Close the rear of a frameless servo motor and support its rear bearing. Three such motors per robot make 360 a year. Datum: the motor axis and the frame's end face; z points out of the motor.

- Frame: bore Ø82, outside Ø94, four M3 threads on Ø88 at 45°.
- Winding: bore Ø53, up to z = −4.5. Rotor: Ø50, up to z = −8.
- Ball bearing 25 × 37 × 7 on the shaft, from z = −6.5 to 0.5. Its outer ring must be free to slide.
- Behind it a wave spring, 3.3 mm wide radially, needs 2 mm of room and pushes back with up to 169 N.
- Brake: mounting face at z = 4, three M3 screws on Ø76 from 60°.
- Motor lead at radius 36 and 0°, in a grommet for a Ø6.5 hole. Sensor lead on the same radius at 14°, grommet for Ø4.

The shaft, Ø25, passes through.

Bearing and frame must share one axis, so the piece is turned from 6061, with spigot and bearing bore true to each other. A Ø81.96 spigot, 3 mm long, centres it in the frame. A Ø94 flange, 4 mm thick, takes the M3 studs that hold it to the frame.

The bearing lies partly inside the winding, so a Ø51 boss reaches in, 1 mm clear of the winding and 1.5 mm short of the rotor. The bearing bore is Ø37.01: the ring slides, and the spring takes up length errors without shims. The bore is 9 mm deep, for 7 mm of bearing and 2 mm of spring. A 1.5 mm lip with a Ø30.9 hole backs the spring and clears the shaft.

Inside the spigot's diameter the plate is 7 mm thick, which gives the brake's M3 threads their length. Both lead holes pass through there.

The model, in CadQuery:

```python
"""Large end plate. The axis and the way up are the brief's, but the frame's end face lies at z = 16."""

import cadquery as cq

SLIP = 0.04  # off the shaft, for spigots and bonded seats
BEARING_FIT = 0.01  # tight on shafts and in the front bore, loose in the rear bore
LEAD = 0.5  # lead-in chamfers
END_PLATE_T, END_PLATE_LIP = 4, 1.5
WAVE_ROOM = 2

sleeve = 94
stator = 82
rotor = (36, 50)
bearing = (25, 37, 7)
wave = 3.3
brake_pcd = 76
small_screw, small_clear = 3, 3.4
lead_r, lead_d, sensor_turn = 36, 4, 14
pillar_pcd = 88
SENSOR_HOLE = 4

z_spigot = 13
z_end = z_spigot + 3
z_brake = z_end + END_PLATE_T
z_spring = z_brake - END_PLATE_LIP - WAVE_ROOM
z_rear = z_spring - bearing[2]

# The rear bearing slides in a boss inside the winding, so that no stack of tolerances can jam the rotor.
seat, boss, spigot = (bearing[1] + BEARING_FIT) / 2, rotor[1] / 2 + 0.5, (stator - SLIP) / 2
lip, floor = bearing[1] / 2 - wave + 0.25, z_spring + WAVE_ROOM

plate = (
    cq.Workplane("XZ")
    .polyline([
        (seat, z_rear + LEAD), (seat + LEAD, z_rear),
        (boss - 0.3, z_rear), (boss, z_rear + 0.3),
        (boss, z_spigot),
        (spigot - LEAD, z_spigot), (spigot, z_spigot + LEAD),
        (spigot, z_end), (sleeve / 2, z_end),
        (sleeve / 2, z_brake - 0.3), (sleeve / 2 - 0.3, z_brake),
        (lip, z_brake), (lip, floor), (seat, floor),
    ])
    .close()
    .revolve(360, (0, 0), (0, 1))
)

top = cq.Workplane("XY", origin=(0, 0, z_brake))
result = (
    plate
    # pillar
    .copyWorkplane(top).polarArray(pillar_pcd / 2, 45, 360, 4).hole(small_clear)
    # brake
    .copyWorkplane(top).polarArray(brake_pcd / 2, 60, 360, 3).hole(small_screw)
    # lead
    .copyWorkplane(top).pushPoints([(lead_r, 0)]).hole(lead_d + 2.5)
    # sensor
    .copyWorkplane(top).polarArray(lead_r, sensor_turn, 360, 1).hole(SENSOR_HOLE)
)
```
